Please design the slanted wall between the front and side of a small robot's body. It closes the drum and carries four infrared switches that look out diagonally at two heights. One robot has two, left and right, so 100 a year; one drawing for both sides would be welcome.

Measured from the middle of its lower edge on the outer face, with x to the right as seen from outside on both sides of the robot: the corners lie at x = ±54.4, and both neighbouring walls turn 45 degrees away. Floor and deck are 114.3 mm apart. Both have M3 holes at x = 0 and ±39.4, on a line 3.2 mm behind the outer face. The floor has 3 mm pins at x = ±27.4, 5.2 mm high. The deck has a 3.2 mm locating hole, 3 deep, at x = 12.

The switches have M14 x 1 barrels and nuts 18.5 mm across, one nut on each side of the wall. A 17 mm spanner must reach them. Indoor use.

Both neighbours turn away by the same angle, so a single piece with a 22.5 degree mitre at each end fits left and right. It is sawn from 6.35 mm 6061 flat bar. The mill then squares the edges and opens the holes. Each end stays 0.3 mm short of the corner, so that saw errors don't force the ring apart.

The four switch holes are 14.5 mm, on a 45 mm square centred in the panel. Between neighbouring nuts 26.5 mm stays free for the spanner. The rows lie 34.6 and 79.6 mm above the floor plate.

Three M3 threads in each edge take the screws, with 1.7 mm of metal on either side. They are drilled 12 mm deep and end 20 mm from the nearest switch hole. Two 3.2 mm holes in the lower edge fit over the floor's pins. A reamed 2.98 mm seat in the top edge takes a pressed pin that finds the deck.

CAD program (FreeCAD, mm):

```python
"""Front corner panel."""

import math
import FreeCAD as App
import Part
from FreeCAD import Vector

M3 = 3
M3_CORE = 2.5
TAP_RUN = 3  # a blind hole is drilled this much deeper than its thread
LEAD_IN = 0.5
WALL_T, WALL_H = 6.35, 114.3  # 1/4 inch flat bar with both edges milled square
FRONT_X, FRONT_Y = -168, 89
REAR_X, REAR_Y = 183, 77
SIDE_Y, SIDE_FROM, SIDE_TO = 166, -91, 116
CORNERS = [(FRONT_X, FRONT_Y), (FRONT_X, -FRONT_Y), (SIDE_FROM, -SIDE_Y), (SIDE_TO, -SIDE_Y),
           (REAR_X, -REAR_Y), (REAR_X, REAR_Y), (SIDE_TO, SIDE_Y), (SIDE_FROM, SIDE_Y)]
FRONT, FRONT_LEFT, LEFT, REAR_LEFT, REAR, REAR_RIGHT, RIGHT, FRONT_RIGHT = range(8)
SEAM = 0.3  # off each mitred end, for the saw's scatter
EDGE_TAP = 9
END_SCREW = 15  # from a panel's corner to its outer screws
SIDE_SCREWS_X = (-83, -47, -4, 38, 98, 109)
SIDE_SCREWS_BELOW_X = (-83, -47, -4, 30, 52, 109)  # lower edge of the side walls; not used for this panel
DOWEL_D = 3
END_DOWEL = 27
DOWEL_SEAT, DOWEL_HOLE, DOWEL_DEPTH = 2.98, 3.2, 7
TOP_DOWEL = 12
TOP_DOWEL_SEAT = 9
SENSOR_HOLE = 14.5
SENSOR_PITCH = 45
SENSOR_ROWS = (WALL_H / 2 - SENSOR_PITCH / 2, WALL_H / 2 + SENSOR_PITCH / 2)
CORNER_SENSORS = [(k * SENSOR_PITCH / 2, h) for k in (-1, 1) for h in SENSOR_ROWS]  # alike on left and right


def tapped_m3(depth, point, direction):
    return [Part.makeCylinder(M3 / 2, depth, point, direction),
            Part.makeCylinder(M3_CORE / 2, depth + TAP_RUN, point, direction)]


def countersunk_hole(radius, sink_radius, depth, point, direction):
    """A blind hole with a 90 degree countersink."""
    return [Part.makeCylinder(radius, depth, point, direction),
            Part.makeCone(sink_radius, 0, sink_radius, point, direction)]


def wall_run(wall):
    return Vector(*CORNERS[(wall + 1) % 8]) - Vector(*CORNERS[wall % 8])


def wall_mitres(wall):
    return [wall_run(k).getAngle(wall_run(k + 1)) / 2 for k in (wall - 1, wall)]


def along_side(wall, x):
    return (x - (SIDE_FROM + SIDE_TO) / 2) * (1 if wall == LEFT else -1)


def edge_screws(wall, below=False):
    if wall in (LEFT, RIGHT):
        return [along_side(wall, x) for x in (SIDE_SCREWS_BELOW_X if below else SIDE_SCREWS_X)]
    return [k * (wall_run(wall).Length / 2 - END_SCREW) for k in (-1, 0, 1)]


def edge_dowels(wall):
    """Place along the panel, height of the edge and way into it; the rear corner panel stands on either edge."""
    edges = [(0, 1), (WALL_H, -1)] if wall == REAR_LEFT else [(0, 1)]
    return [(k * (wall_run(wall).Length / 2 - END_DOWEL), height, way) for height, way in edges for k in (-1, 1)]


def top_dowel(wall):
    return -TOP_DOWEL if wall == RIGHT else TOP_DOWEL


def top_dowel_seats(wall):
    """As edge_dowels, for the dowel that is pressed into the panel."""
    return [(top_dowel(wall), WALL_H, -1)] + [(-top_dowel(wall), 0, 1)] * (wall == REAR_LEFT)


def panel_blank(wall):
    """A length of flat bar, mitred at both ends and tapped in both edges."""
    half = wall_run(wall).Length / 2 - SEAM
    start, end = (WALL_T * math.tan(a) for a in wall_mitres(wall))
    profile = Part.makePolygon([Vector(-half, 0, 0), Vector(start - half, 0, -WALL_T),
                                Vector(half - end, 0, -WALL_T), Vector(half, 0, 0), Vector(-half, 0, 0)])
    blank = Part.Face(profile).extrude(Vector(0, WALL_H, 0))
    holes = []
    for height, way in ((0, 1), (WALL_H, -1)):
        for x in edge_screws(wall, below=height == 0):
            holes += tapped_m3(EDGE_TAP, Vector(x, height, -WALL_T / 2), Vector(0, way, 0))
    for x, height, way in edge_dowels(wall):
        holes += countersunk_hole(DOWEL_HOLE / 2, DOWEL_D / 2 + LEAD_IN, DOWEL_DEPTH,
                                  Vector(x, height, -WALL_T / 2), Vector(0, way, 0))
    for x, height, way in top_dowel_seats(wall):  # reamed
        holes += countersunk_hole(DOWEL_SEAT / 2, DOWEL_D / 2 + 0.3, TOP_DOWEL_SEAT,
                                  Vector(x, height, -WALL_T / 2), Vector(0, way, 0))
    for hole in holes:
        blank = blank.cut(hole)
    return blank


wall = FRONT_LEFT

panel = panel_blank(wall)
for x, y in CORNER_SENSORS:
    panel = panel.cut(Part.makeCylinder(SENSOR_HOLE / 2, WALL_T + 2, Vector(x, y, -WALL_T - 1)))

result = panel.removeSplitter()
Part.show(result)
```
